Two of these hold the front end of a sheet-metal motor cover, one on each side of the motor. At 150 units a year that makes 300. Measure x from the motor's axis, y from the cover screw and heights from the base, in mm.
- The cover's inner face is at x = 23.8. Its M2.5 screw enters at height 12.2.
- The base has holes for M2.5 screws from below at x = 21, y = 0 and y = 7.
- The motor's side is at x = 17.5.
- The cover's front wall is at y = −3.3, and the motor's lead outlet starts at y = 12.5.
- A screw head behind the post, with its underside at height 17.2, must be reached with a straight key along y.
- Load: handling of the cover only. Dry, indoors.

Between motor and cover there is 6.3 mm. The post is 5.6 mm thick: flush with the cover's inner face, and 0.7 mm clear of the motor. It is milled from 6061-T6, lying on its side, and anodised.

It is 13 mm long, from y = −3 to 10, which fits between the cover's front wall and the lead outlet. Two M2.5 threads in the foot keep it from turning on the base; with one it could turn.

The cover's thread goes right through the post at 12.2 mm. The foot holes end below 7 mm, so they do not break into it. At 16 mm high, the post stays under the screw head behind it and leaves the key a straight path.

CAD program (build123d, mm):

```python
"""Cover post. Here x is measured from the post's own middle, which stands 21 from the motor's axis."""

from build123d import *

PITCH = {2: 0.4, 2.5: 0.45, 3: 0.5, 4: 0.7, 5: 0.8, 6: 1.0}
TAP_DEPTH = 7
SHORT_TAP_DEPTH = 5.5
SIDE_SCREW_H = 12.2
POST_W, POST_L, POST_H, POST_FEET = 5.6, 13, 16, (0, 7)
DOWN = (0, 0, -1)
NEAR = (1, 0, 0)
SUNK = (Align.CENTER, Align.CENTER, Align.MAX)


def facing(way, points):
    """Places on a face that looks that way."""
    return [Location(Plane(origin=p, x_dir=(0, 1, 0) if way[0] else (1, 0, 0), z_dir=way)) for p in points]


def brick(xs, ys, zs, mode=Mode.ADD):
    with Locations((min(xs), min(ys), min(zs))):
        Box(abs(xs[1] - xs[0]), abs(ys[1] - ys[0]), abs(zs[1] - zs[0]), align=Align.MIN, mode=mode)


def both(width):
    return -width / 2, width / 2


def drill(places, d, depth):
    with Locations(*places):
        Cylinder(d / 2, depth, align=SUNK, mode=Mode.SUBTRACT)


def tap(places, d, depth=TAP_DEPTH):
    """A blind thread, drilled three pitches deeper."""
    drill(places, d, depth)
    drill(places, d - PITCH[d], depth + 3 * PITCH[d])


POST_Y = (POST_FEET[1] - POST_L) / 2, (POST_FEET[1] + POST_L) / 2

with BuildPart() as part:
    brick(both(POST_W), POST_Y, (0, POST_H))
    tap(facing(DOWN, [(0, y, 0) for y in POST_FEET]), 2.5, SHORT_TAP_DEPTH)
    drill(facing(NEAR, [(POST_W / 2, 0, SIDE_SCREW_H)]), 2.5, POST_W)

result = part.part
```
